When a robot sticks in a sewer, it is dragged out by its tether with 2,000 N. This part must keep the tether's connector from being torn out of its housing.

Take the housing's rear face and axis as datum. The housing is 100 mm across, with a 40 mm bore. The connector's flange, 39.9 mm across and 4 mm thick, lies in that bore against a shoulder; its rear face is 5 mm inside the datum. Behind the flange the connector is 32 mm thick and runs on to the rear. The housing has six M4 threads on a 54 mm circle. Their screws also clamp a plastic bumper, 100 mm across, whose front face is 14 mm behind the datum.

The pull is along the axis, to the rear. The part is scraped along pipe walls and sits in sewage. Yearly number: 60.

The pull has to pass from a small flange to six screws, so a flanged ring is the direct way. I turn it from 316 stainless, as it scrapes along the pipe without a coat.

A spigot of 39.95 mm enters the 40 mm bore by 5 mm and meets the flange, which is then held between spigot and shoulder. Less its chamfers, the contact ring is about 39 by 33 mm, or 330 mm²; 2,000 N gives 6 MPa. The 32.1 mm bore passes over the connector's body.

The disc fills the 14 mm between housing and bumper and matches their 100 mm diameter, so no step catches in the pipe. It is far stiffer than the pull needs. Six 4.5 mm holes on the 54 mm circle take the M4 screws, at 333 N each. Everything but these holes is turned, so spigot and disc are true to each other.

The part in CadQuery (millimetres):

```python
"""Socket ring. Its spigot takes the tether's pull from the connector's flange.

x runs to the rear along the housing's axis; the housing's rear face lies at x = 447.5.
"""

import cadquery as cq

CH = 0.5                       # lead-in chamfer
RUN = 0.05
CLEARANCE = {2: 2.4, 3: 3.4, 4: 4.5, 5: 5.5, 6: 6.6, 8: 9}
SOCKET_D = 100
SOCKET_X = (407.5, 447.5, 461.5, 472, 494)
CONNECTOR_FLANGE = (438.5, 442.5)

front, back = SOCKET_X[1:3]

spigot = (
    cq.Workplane("YZ", origin=(CONNECTOR_FLANGE[1], 0, 0))
    .circle((40 - RUN) / 2)
    .extrude(front - CONNECTOR_FLANGE[1])
    .faces("<X")
    .edges()
    .chamfer(CH)
)

screw_holes = (
    cq.Workplane("YZ", origin=(front, 0, 0))
    .polarArray(27, 15, 360, 6)
    .circle(CLEARANCE[4] / 2)
    .extrude(back - front)
)

ring = (
    cq.Workplane("YZ", origin=(front, 0, 0))
    .circle(SOCKET_D / 2)
    .extrude(back - front)
    .edges("%CIRCLE")
    .chamfer(CH)
    .union(spigot)
    .faces(">X")
    .workplane(origin=(0, 0, 0))
    .hole(32.1)
    .edges("%CIRCLE")
    .edges(cq.selectors.RadiusNthSelector(0))
    .chamfer(CH)
    .cut(screw_holes)
)

result = ring
```
